We need the housing for the motor end of a robot's shoulder-size joint, 2,000 a year. Z = 0 is the link's shoulder; Z points to the output.

- Link: 110 bore, 95 opening, twelve M4 on Ø102 from 15° in 30° steps. The same screws clamp a front shield and the gear above Z = 3; 200 N m crosses your part.
- On Ø102 also: a 3 mm dowel at 0°, and two M2 screws at 90° and 270° that hold the gear on the bench.
- Stator: Ø76, bonded, core from −25.5 to −7.5, windings to −29.5. Air gap 0.5. The shield centres in the same bore.
- Rear bearing: Ø42 × 7, front face at −31, a 1.5 spring behind. The Ø30 shaft runs on through the back to the brake.
- On the back, at −41: M3 screws at radii 25.5 (brake) and 33 (board posts), each at 0°, 120° and 240°; a heat block's two M2, 12 apart tangentially, at radius 32.6, 24.5°.
- The motor's plug, 13.3 × 5.2, passes at radius 29, 86°.

A 0.5 mm air gap asks for stator and bearing on one axis. So the part is a cup turned from 6061, with the stator's bore and the bearing's seat both open to the front and cut in one chucking. Aluminium also leads the motor's heat to the link.

The stator's bore is 76.06, which leaves room for adhesive, and ends at a 1 mm step at Z = −25.5 that sets the core's place. The bearing's seat is 42.02, so the spring can push the ring along. Outside, the body is Ø82, which leaves a 3 mm wall and clears the 95 opening.

The flange is 3 mm thick and is squeezed between link and shield. The back is 10 mm thick, enough for through threads for the brake and blind ones for the posts. A 15 × 6 mm slot, milled through it, passes the plug. The dowel's hole is reamed to hold it; all four M2 holes are tapped.

The part in OpenSCAD (millimetres):

```openscad
// Motor housing 25.

$fn = 96;
eps = 0.01;

FLOAT = 0.02;
PILOT = 0.15;
GLUE = 0.06;
LEAD_IN = 0.5;
EDGE = 0.3;
PITCH = [[2, 0.4], [3, 0.5]];
CLEAR = 4.5;
DOWEL = 3;

// Bearings, brake, encoders and drive board.
bearing_d = 42;
bearing_w = 7;
race_d = 34;  // where the bearing's rings part
brake_r = 25.5;
brake_screw = 3;
post_r = 33;
post_screw = 3;
lead_r = 29;  // the motor's wires leave the housing here
stud = 2 * post_screw;

// Z runs toward the output, from the link's shoulder that the motor housing sits on.
d = 110;  // over the gear
circle_d = 102;  // the screws in the gear's flange, and in the rim of the torque ring
count = 12;
flange = 3;
housing_d = 82;
stator_d = 76;
stator_w = 26;

SPRING = 1.5;
STATOR_TOP = -3.5;
END_TURN = 4;
POST_ANGLES = [0, 120, 240];
MOTOR_LEAD_ANGLE = 86;
LEAD_SLOT = [6, 15];
LEAD_SLOT_R = 2;
HOLD_SCREW = 2;
HOLD_ANGLES = [90, 270];
GEAR_HOLD_LENGTH = 16;

stack_z = STATOR_TOP - stator_w + END_TURN;
wall_z = STATOR_TOP - stator_w - 1.5;
spring_z = wall_z - bearing_w - SPRING;
back_z = spring_z - 1.5;
wall = wall_z - back_z;

BLOCK_R = 32.6;
BLOCK_ANGLE = 24.5;
BLOCK_SCREW_PITCH = 12;
BLOCK_SEAT = 12;

bolt_angles = [for (k = [0 : count - 1]) 360 / count * (k + 0.5)];

seat = (stator_d + GLUE) / 2;
bearing_r = (bearing_d + FLOAT) / 2;
housing_section = [
    [race_d / 2 + 1, back_z, EDGE],
    [housing_d / 2, back_z, LEAD_IN],
    [housing_d / 2, 0],
    [(d - PILOT) / 2, 0, LEAD_IN],
    [(d - PILOT) / 2, flange, EDGE],
    [seat, flange, LEAD_IN],
    [seat, stack_z],
    [seat - 1, stack_z],
    [seat - 1, wall_z],
    [bearing_r, wall_z, LEAD_IN],
    [bearing_r, spring_z],
    [race_d / 2 + 1, spring_z]
];

function point(corner) = [corner[0], corner[1]];

// A section's corners (r, z); a third number breaks that corner.
function chamfered(corners) = let (n = len(corners)) [
    for (i = [0 : n - 1])
        let (
            p = point(corners[i]),
            before = point(corners[(i + n - 1) % n]),
            after = point(corners[(i + 1) % n])
        )
        each len(corners[i]) == 3
            ? [for (q = [before, after]) p + (q - p) * corners[i][2] / norm(q - p)]
            : [p]
];

module on_circle(r, angles, z) {
    for (a = angles)
        rotate(a) translate([r, 0, z]) children();
}

// A through hole, upward from its mouth.
module through_hole(d, depth) {
    translate([0, 0, -0.5]) cylinder(d = d, h = depth + 0.5 + eps);
}

// A blind tapped hole, upward from its mouth; it ends in the drill's point.
module blind_tap(d, depth) {
    pitch = lookup(d, PITCH);
    core = (d - pitch) / 2;
    drilled = depth + 2 * pitch;
    rotate_extrude()
        polygon([
            [0, -0.5], [d / 2, -0.5], [d / 2, depth], [core, depth],
            [core, drilled], [0, drilled + core * tan(20)]
        ]);
}

module lead_slot() {
    rotate(MOTOR_LEAD_ANGLE)
        translate([lead_r, 0, back_z - eps])
            linear_extrude(wall + 2 * eps)
                offset(r = LEAD_SLOT_R)
                    square([LEAD_SLOT[0] - 2 * LEAD_SLOT_R, LEAD_SLOT[1] - 2 * LEAD_SLOT_R], center = true);
}

// In the motor housing's back: for the brake, the drive board's posts and the heat block.
module housing_holes() {
    on_circle(brake_r, POST_ANGLES, back_z) through_hole(brake_screw, wall);
    on_circle(post_r, POST_ANGLES, back_z) blind_tap(post_screw, stud + 1);
    rotate(BLOCK_ANGLE)
        for (side = [-1, 1])
            translate([BLOCK_R, side * BLOCK_SCREW_PITCH / 2, back_z])
                blind_tap(HOLD_SCREW, GEAR_HOLD_LENGTH - BLOCK_SEAT + 1);
}

module housing_flange_holes() {
    on_circle(circle_d / 2, bolt_angles, 0) through_hole(CLEAR, flange);
    on_circle(circle_d / 2, [0], 0) through_hole(DOWEL, flange);
    on_circle(circle_d / 2, HOLD_ANGLES, 0) through_hole(HOLD_SCREW, flange);
}

module motor_housing() {
    difference() {
        rotate_extrude($fn = 360) polygon(chamfered(housing_section));
        lead_slot();
        housing_flange_holes();
        housing_holes();
    }
}

motor_housing();
```
